A 137 g camera head, 54 mm wide, is to be carried by a tilt motor on its starboard side, and this part joins the two. From the point where the tilt axis meets the camera's middle, the motor's turning face lies 32 mm to starboard, with four M2 threads on a 16 mm circle and a 5 mm hollow shaft; the camera's back lies 21 mm behind and has two M2.5 threads, 12 mm to each side. A 14 mm square motion sensor must move with the camera, and its 0.9 mm lead goes out through the shaft. The part and the sensor must stay within 33 mm of the tilt axis.

The camera has threads only in its back and the motor is at its side, so the cradle is an L that wraps one corner.

- The side plate fills the 5 mm between camera and motor. The motor's screw heads would touch the camera, so they sink into 4.5 mm recesses, 2.2 mm deep.
- The back plate is 3 mm thick and ends 7 mm past the far camera screw. Its outside gives the sensor a flat place between the two screws.
- A groove in the side plate takes the sensor's lead from the back to the 8 mm hole at the shaft, without pinching it.

With a height of 24 mm, the corners stay within 27 mm of the axis. When the camera looks straight down, its 1.35 N at 27 mm bends the back plate with about 1.2 MPa at the groove. It is printed in PETG on edge, so that the layers run round the corner.

The part in build123d (millimetres):

```python
"""Cradle."""

import math
from build123d import *

GIMBAL_MOTOR = dict(d=28, length=18, bore=5, pcd=16, screw=2)
CAMERA_BACK = 21
CAMERA_W = 54
CRADLE_T, CRADLE_BACK_T, CRADLE_H, CAMERA_SCREW_Y, CRADLE_SINK = 5, 3, 24, 12, 2.2
TILT_FACE_Y = CAMERA_W / 2 + CRADLE_T
CLEAR_2 = 2.5
CLEAR_25 = 3
HIGH = (Align.CENTER, Align.CENTER, Align.MAX)
AFT = (1, 0, 0)
PORT = (0, -1, 0)
SIDES = (-1, 1)


def sin(a):
    return math.sin(math.radians(a))


def cos(a):
    return math.cos(math.radians(a))


def ring_of(radius, count, start=0):
    return [(radius * cos(start + 360 * k / count), radius * sin(start + 360 * k / count)) for k in range(count)]


def facing(point, way, x_dir=None):
    """A place whose z points the given way."""
    return Location(Plane(origin=point, z_dir=way, x_dir=x_dir or ((0, 1, 0) if abs(way[0]) > 0.5 else (1, 0, 0))))


def holes(places, d, depth, lead_in=0):
    """Holes that run from each place along its -z."""
    with Locations(*places):
        Cylinder(d / 2, depth, align=HIGH, mode=Mode.SUBTRACT)
        if lead_in:
            Cone(d / 2, d / 2 + lead_in, lead_in, align=HIGH, mode=Mode.SUBTRACT)


def motor_screws(m):
    return ring_of(m["pcd"] / 2, 4, 45)


CRADLE_FACE = facing((0, CAMERA_W / 2, 0), PORT)
CAMERA_SCREWS = [(CAMERA_BACK, side * CAMERA_SCREW_Y, 0) for side in SIDES]

with BuildPart() as cradle:  # origin on the tilt axis, in the middle of the camera
    with BuildSketch() as shape:
        back = CAMERA_BACK + CRADLE_BACK_T
        Polygon((back, -CAMERA_SCREW_Y - 7), (back, TILT_FACE_Y), (-CRADLE_H / 2, TILT_FACE_Y), (-CRADLE_H / 2, CAMERA_W / 2), (CAMERA_BACK, CAMERA_W / 2), (CAMERA_BACK, -CAMERA_SCREW_Y - 7), align=None)
        fillet(shape.vertices().group_by(Axis.X)[-1].sort_by(Axis.Y)[-1], 4)
    extrude(amount=CRADLE_H / 2, both=True)
    chamfer(cradle.edges().filter_by(Axis.X).group_by(Axis.Y)[0] + cradle.edges().filter_by(Axis.Y).group_by(Axis.X)[0], 4)
    screws = [CRADLE_FACE * Pos(*p) for p in motor_screws(GIMBAL_MOTOR)]
    holes(screws, CLEAR_2, CRADLE_T)
    holes(screws, 4.5, CRADLE_SINK)
    holes([CRADLE_FACE], 8, CRADLE_T, 0.5)
    with BuildSketch(Plane.YZ), Locations((CAMERA_W / 2, 0)):  # groove for the sensor's lead
        RegularPolygon(CRADLE_SINK, 4)
    extrude(amount=back, mode=Mode.SUBTRACT)
    holes([facing((x + CRADLE_BACK_T, y, z), AFT) for x, y, z in CAMERA_SCREWS], CLEAR_25, CRADLE_BACK_T)

result = cradle.part
```
